- Lever on the end of a 6 mm shaft in a satellite release mechanism. A link turns it 40 degrees on release; a technician's thumb helps it back.
- Datum: shaft axis and the lever's outer face, seen from the shaft's side, 0 degrees to the right.
- Shaft: its end has flats 4.4 mm apart, facing up and down, 11 mm long, starting 0.2 mm inside the outer face. An M3 screw goes down through it at 7.7 mm depth.
- Link: lies against the outer face, on a 4 mm shoulder screw with M3 thread at radius 9, 220 degrees. Release turns the lever anticlockwise.
- The link may jerk with up to 850 N.
- A fixed lug stands 11.5 mm inside the outer face.
- The thumb reaches it from above and from the left.
- Vacuum. 30 a year.

The thumb's grip needs a larger radius than the link's pivot, so the lever is a disc with a raised sector. It is 420 stainless, blackened, milled on a carrier and then hobbed.

The toothed arc has a 20 mm radius and covers 120 degrees, from the top round to the left, where the thumb comes. Module 0.8 teeth serve only as grip; nothing meshes with them. The rest of the disc has a 16 mm radius.

The web is 4.8 mm thick, with a 6.1 x 4.5 mm hole that takes the shaft's flats and carries the torque. Below the shaft a boss goes on to 10.7 mm, 0.8 mm short of the lug. The lower flat lies on it, and the M3 screw clamps it there. The link's pivot is tapped through the same boss, so its thread has the full depth.

The model, in CadQuery:

```python
"""Reset sector, the lever on the shaft's end. A thumb on its teeth helps the shaft back after a release."""

import math
import cadquery as cq


def polar(r, angle):
    return (r * math.cos(math.radians(angle)), r * math.sin(math.radians(angle)))


ROD_FLATS = 4.4
ROD_SEAT = (6.1, 4.5, 1.3)  # the hole for the shaft's flats: length, width, corner radius
CRANK_T = 10.7
CRANK_WEB = 4.8
CRANK_SCREW_AT = 7.7
SHORT_PIN = polar(9, 220)
SECTOR_MODULE, SECTOR_TEETH, SECTOR_ARC, SECTOR_BACKLASH = 0.8, 48, (82.5, 202.5), 0.05
SECTOR_R = SECTOR_MODULE * (SECTOR_TEETH + 2) / 2
SECTOR_DISC_R, SECTOR_BOSS = 16, ((-9.5, 4.5), -11)
LINK_D = 10


def rod_seat():
    """The hole that takes the rod's flatted end."""
    length, width, r = ROD_SEAT
    return cq.Workplane().rect(length, width).extrude(CRANK_WEB).edges("|Z").fillet(r)


def sector_blank():
    """A disc that rises along two tangents to the toothed arc."""
    start, end = SECTOR_ARC
    middle = (start + end) / 2
    lead = math.degrees(math.acos(SECTOR_DISC_R / SECTOR_R))
    return (
        cq.Workplane()
        .moveTo(*polar(SECTOR_R, start))
        .threePointArc(polar(SECTOR_R, middle), polar(SECTOR_R, end))
        .lineTo(*polar(SECTOR_DISC_R, end + lead))
        .threePointArc(polar(SECTOR_DISC_R, middle + 180), polar(SECTOR_DISC_R, start - lead))
        .close()
        .extrude(CRANK_WEB)
    )


def sector_boss():
    (x0, x1), y0 = SECTOR_BOSS
    y1 = -ROD_FLATS / 2
    return (
        cq.Workplane()
        .center((x0 + x1) / 2, (y0 + y1) / 2)
        .rect(x1 - x0, y1 - y0)
        .extrude(CRANK_T)
        .edges("|Z")
        .fillet(1)
    )


def tooth_gap():
    """One involute gap, 20 degrees, on +x."""
    pitch_r = SECTOR_MODULE * SECTOR_TEETH / 2
    base_r, root_r = pitch_r * math.cos(math.radians(20)), pitch_r - 1.25 * SECTOR_MODULE

    def involute(r):
        angle = math.acos(base_r / r)
        return math.degrees(math.tan(angle) - angle)

    half = math.degrees((math.pi * SECTOR_MODULE / 2 + SECTOR_BACKLASH) / (2 * pitch_r)) - involute(pitch_r)
    flank = [polar(r, half + involute(r)) for r in (root_r, pitch_r, SECTOR_R + 0.2)]
    other = [(x, -y) for x, y in flank]
    return (
        cq.Workplane()
        .moveTo(*flank[0])
        .threePointArc(flank[1], flank[2])
        .lineTo(*other[2])
        .threePointArc(other[1], other[0])
        .close()
        .extrude(CRANK_WEB)
    )


gap = tooth_gap().val()
gaps = (
    cq.Workplane()
    .polarArray(0, 180 / SECTOR_TEETH, 360, SECTOR_TEETH)
    .eachpoint(lambda loc: gap.moved(loc))
)

sector = (
    sector_blank()
    .cut(gaps)
    .cut(rod_seat())
    .union(sector_boss())
    .faces(">Z")
    .workplane(origin=(0, 0, CRANK_T))
    .pushPoints([SHORT_PIN])
    .hole(3)  # M3
)
screw = cq.Workplane("XZ", origin=(0, -ROD_FLATS / 2, CRANK_SCREW_AT)).circle(3 / 2).extrude(LINK_D)  # M3

result = sector.cut(screw)
```
